The ball of a mechanical hand's thumb presses against whatever the hand holds. Its metal half has an open pocket with a small servo in it, and needs a soft second half that closes the pocket. 1,000 a year.

Position z runs along the thumb, back from its knuckle axis:
- The metal half ends in a flat face, 5.1 mm from the thumb's centre plane, from z −54 to −10. It is about 28 mm high in the middle and lower toward both ends.
- The pocket's opening in that face is 30 × 17 mm, and a channel 8 mm wide runs on from it to the knuckle's end. The servo fills the pocket to 0.1 mm below the face. At z −44 a slot 5 mm wide lets the servo's cable out from the pocket through the edge of the face.
- Three grooves, 1.5 mm wide and 0.5 mm deep, run round the metal half at z −13, −17 and −21 and should carry on across the soft half.
- Objects press on it with up to 20 N.
- No screws may show or touch an object.

The pad must be soft, grip well and hold on without screws, so it is silicone, glued by its flat face with silicone adhesive. It is injection moulded from liquid silicone and fed at the glued face, where the gate mark is hidden.

Its outline follows the metal half, so the two read as one rounded body. From the flat it swells to 6.4 mm at the thickest. The pocket needs no separate lid: under 20 N the soft pad sags the 0.1 mm to the servo and rests on it, and 20 N spread over the 30 × 17 mm opening is only 0.04 MPa. The solid back leaves all that remains of the metal face for the glue.

The three grooves continue across the pad at the same places and depth.

CAD program (CadQuery, mm):

```python
"""Thumb pad. It closes the pocket, on the palm side."""

import math
import cadquery as cq


def polar(r, angle):
    return r * math.cos(math.radians(angle)), r * math.sin(math.radians(angle))


THUMB_ROWS = [(-54, 6, -5, 11, 2.5), (-51, 9.5, -8.5, 14.5, 2.8), (-42, 11.5, -12, 16, 2.8), (-28, 11.5, -13, 16, 2.8),
              (-16, 11, -12, 15.5, 2.8), (-10, 10, -11, 14.5, 2.8)]
THUMB_CREASES, THUMB_CREASE = (-13, -17, -21), (1.5, 0.5)  # between the ribs round the ball of the thumb; width and depth
PUSHER_WIDTH = 10


def section(z, half, y0, y1, fullness):
    """A rounded outline across z: fullness 2 is an ellipse, 5 nearly square."""
    mid, points = (y0 + y1) / 2, []
    for k in range(32):
        c, s = polar(1, 360 * k / 32 - 90)
        reach = (abs(c) ** fullness + abs(s) ** fullness) ** (-1 / fullness)
        points.append(cq.Vector(half * c * reach, mid + s * reach * (y1 - mid if s > 0 else mid - y0), z))
    return cq.Wire.assembleEdges([cq.Edge.makeSpline(points, periodic=True, parameters=list(range(33)))])


def lofted(rows, wall=0):
    """A smooth body through rows, or with wall the room inside it."""
    wires = [section(z, half - wall, y0 + wall, y1 - wall, n) for z, half, y0, y1, n in rows]
    return cq.Workplane(obj=cq.Solid.makeLoft(wires))


PAD_FACE = PUSHER_WIDTH / 2 + 0.1


def thumb_ball():
    creases = (
        cq.Workplane("XY")
        .pushPoints([(0, 0, z) for z in THUMB_CREASES])
        .box(40, 40, THUMB_CREASE[0])
        .cut(lofted(THUMB_ROWS, THUMB_CREASE[1]))
    )
    return lofted(THUMB_ROWS).cut(creases)


palm_side = cq.Workplane("YZ", origin=(PAD_FACE, 0, 0)).rect(40, 200).extrude(20)
pad = thumb_ball().intersect(palm_side)

result = pad
```
